- Job: hold two upright 8 mm aluminium plates parallel and at a fixed distance. The plates carry the lift gearing of a combat robot.
- The inner faces of the plates are 140 mm apart. The part stands square between them.
- Each plate has a 6.6 mm hole on the part's axis, open to a screw from outside.
- Gear and chain forces close mostly within each plate. The part sees the clamp force of its screws, up to 8 kN, and side knocks.
- Keep within 18 mm of the axis, as motor leads pass beyond that.
- Two per robot, one robot: 2 in all.
- The plates come apart for repair between bouts.

Length is what matters here, since it sets the distance between the plates. I turn the rod from 16 mm 6061 bar and face both ends to 140 mm, so the faces that meet the plates are square to the axis.

Both ends are tapped M6, 15 mm deep. An M6 × 20 screw through the 8 mm plate then engages 12 mm, twice its diameter, which suits threads in aluminium that get undone between bouts.

Round the thread 173 mm² of metal is left, so an 8 kN clamp gives about 46 MPa. That is low for this alloy, and steel would only add mass. The 8 mm radius stays well inside the 18 mm allowed. Both ends have a 0.5 mm chamfer.

The part in CadQuery (millimetres):

```python
"""Tie rod."""

import cadquery as cq

PITCH = {3: 0.5, 4: 0.7, 5: 0.8, 6: 1.0, 8: 1.25}
LEAD_IN = 0.5
PLATE_IN = 70
TIE_D = 16


def tapped(body, face, d, depth):
    """Blind threads, with the core hole below them."""
    core_d = round(d - PITCH[d], 1)
    return body.faces(face).workplane().cboreHole(core_d, d, depth, depth + 2 * PITCH[d])


rod = (
    cq.Workplane("XY")
    .circle(TIE_D / 2)
    .extrude(PLATE_IN, both=True)
    .faces("<Z or >Z")
    .edges()
    .chamfer(LEAD_IN)
)
rod = tapped(rod, ">Z", 6, 15)
rod = tapped(rod, "<Z", 6, 15)

result = rod
```
